A sealed motor housing on a crawler drives a lift's lead screw. This part closes the housing's front and carries the turning shaft.

Measured forward from the housing's front face, on the shaft's axis:
- the housing is 35 mm wide and stands on a plate 20 mm below the axis; it has a 30.5 mm bore and four M3 threads on a 38.5 mm circle;
- two angular contact bearings, 12 x 24 x 6, sit from 8 to 20 mm and are backed from inside the housing;
- a clip on the shaft, 18.5 mm across and 1.1 mm thick, lies against their front and turns with the shaft;
- two lip seals, 12 x 22 x 5, must hold gas in and water out;
- a cross pin is driven through the shaft 39.5 mm out and must stay reachable;
- with the lift folded, a 12.5 mm bar lies across, 24.4 mm out and 21 mm above the axis.

The screw pulls the bearings forward with 560 N, at most 800 N. Sixty a year, used under water.

Everything inside is round and must share one axis, so the part is turned from aluminium. Only its flange is then milled to 35 mm square to match the housing's width, and drilled. It is anodised black, with the seats masked.

A 5 mm plug with an O-ring groove centres it in the housing. The bearings enter from behind and stop at a shoulder with a 19.5 mm bore, which clears the shaft's clip by 0.5 mm all round. At 800 N that ring of metal sees 800 / 154 mm² = 5 MPa, and the four M3 screws 200 N each. The seals enter from the front, back to back, and a circlip holds them.

The crossing bar decides the outside. Its underside is 14.75 mm above the axis, and a 29 mm nose would pass it by 0.25 mm. So the nose is 29 mm over the bearings and steps down to 27 mm under the bar, which leaves just over 1 mm. It ends at 36 mm, short of the pin.

The part in FreeCAD (millimetres):

```python
"""Lift nose."""

import math

import FreeCAD as App
import Part
from FreeCAD import Vector

Z = Vector(0, 0, 1)
CLEARANCE = {2: 2.4, 2.5: 2.9, 3: 3.4, 4: 4.5, 5: 5.5, 8: 8.4}
GROOVE = {1: (1.3, 0.8), 1.5: (2, 1.2), 2: (2.7, 1.5)}  # cord: groove width and depth
M7 = -0.012


def polar(r, degrees):
    return r * math.cos(math.radians(degrees)), r * math.sin(math.radians(degrees))


def circle_of(pcd, count, first):
    return [polar(pcd / 2, first + 360 * k / count) for k in range(count)]


def notch(d, root, z, width):
    """A groove in a turned section. Sections are corners (diameter, z) or (diameter, z, chamfer)."""
    return [(d, z), (root, z), (root, z + width), (d, z + width)]


CASE_HALF = 17.5
CASE_BORE = 30.5
CASE_PCD = 38.5
END_T, END_D = 4, 46  # the flange: turned, then milled square
PLUG_D = CASE_BORE - 0.04
END_PLUG = [(PLUG_D, -5, 0.5), *notch(PLUG_D, CASE_BORE - 2 * GROOVE[1.5][1], -3.5, 2), (PLUG_D, 0), (END_D, 0), (END_D, END_T)]
THRUST_Z = (8, 20)
LIFT_SEAL_BACKS = 28
NOSE_END = 36
LIFT_NOSE = [(24 + M7, -5, 0.5), *END_PLUG, (29, END_T), (29, THRUST_Z[1] + 1), (27, THRUST_Z[1] + 2), (27, NOSE_END, 0.5), (22, NOSE_END, 0.6),
             *notch(22, 23, LIFT_SEAL_BACKS + 5, 1.1)[::-1], (22, LIFT_SEAL_BACKS - 5), (19.5, LIFT_SEAL_BACKS - 5), (19.5, THRUST_Z[1]), (24 + M7, THRUST_Z[1])]
END_HOLES = [Part.makeCylinder(CLEARANCE[3] / 2, END_T + 2, Vector(x, y, -1), Z) for x, y in circle_of(CASE_PCD, 4, 45)]


def corners(section):
    """A turned section as points in the XZ plane, its chamfers drawn out."""
    points, out = [Vector(d / 2, 0, z) for d, z, *_ in section], []
    for k, (_, _, *edge) in enumerate(section):
        near = (points[k - 1], points[(k + 1) % len(points)])
        out += [points[k] + (p - points[k]).normalize() * edge[0] for p in near] if edge else [points[k]]
    return out


def turn(section):
    points = corners(section)
    return Part.Face(Part.makePolygon(points + points[:1])).revolve(Vector(0, 0, 0), Z, 360)


end = turn(LIFT_NOSE)
end = end.common(Part.makeBox(2 * CASE_HALF, 2 * CASE_HALF, 2 * END_D, Vector(-CASE_HALF, -CASE_HALF, -END_D)))
end = end.cut(END_HOLES)

result = end
Part.show(result)
```
